Two joints in an RF unit need a conducting spacer, and both should use the same part.

In the first, a copper strap under one capacitor and the flattened end of a coil face each other 31.2 mm apart, one above the other. An M6 bolt passes through coil end, spacer and strap into the capacitor. The strap is 20 mm wide and its hole is 9 mm, so the bolt may sit up to 1.5 mm off the hole's centre. The joint carries 32 A at 40.68 MHz.

In the second, an M6 stud joins another capacitor to a filter below it, with up to 30 A at 3.2 MHz. The spacing there is free and will follow the first.

The bolt clamps the stack, and the joint must not loosen as it warms. Air up to 60 °C. 800 spacers a year.

The first joint fixes the length at 31.2 mm, and the second takes the same. A plain tube does both jobs, turned from 16 mm ETP copper bar and drilled 6.6 mm for the M6 bolt or stud.

The outside diameter follows from the strap. Its hole is 9 mm and may sit 1.5 mm off centre, so the post must reach more than 6 mm from its axis to cover the hole; 8 mm does, and stays within the 20 mm strap. The thick wall also carries the clamping force.

At 40.68 MHz the current keeps to the outer 10 µm. Round a 16 mm post that makes about 1 mΩ, so 32 A leaves 1 W, which the air and the neighbouring copper take away. The post is tumbled to remove burrs, then silvered, so that the end faces make clean contact.

The model, in CadQuery:

```python
"""Coil post."""

import cadquery as cq

CLEAR = {3: 3.4, 4: 4.5, 5: 5.5, 6: 6.6}
T = 2  # thickness of the plate that carries the capacitor at the coil's other end
DECK_Z = 325
CAP = (55, 115)
POST_D, POST_L = 16, 30  # outside diameter of this post; gap between the deck and that plate
TUNE_Z = DECK_Z - POST_L - T
STRAP_T = 0.8
HF_STRAP_Z = DECK_Z - CAP[1] - STRAP_T
HF_FOOT = TUNE_Z - CAP[1]
COIL_POST_L = HF_STRAP_Z - HF_FOOT

outer = POST_D
bore = CLEAR[6]
length = COIL_POST_L

tube = cq.Workplane("XY").circle(outer / 2).circle(bore / 2).extrude(length)

result = tube
```
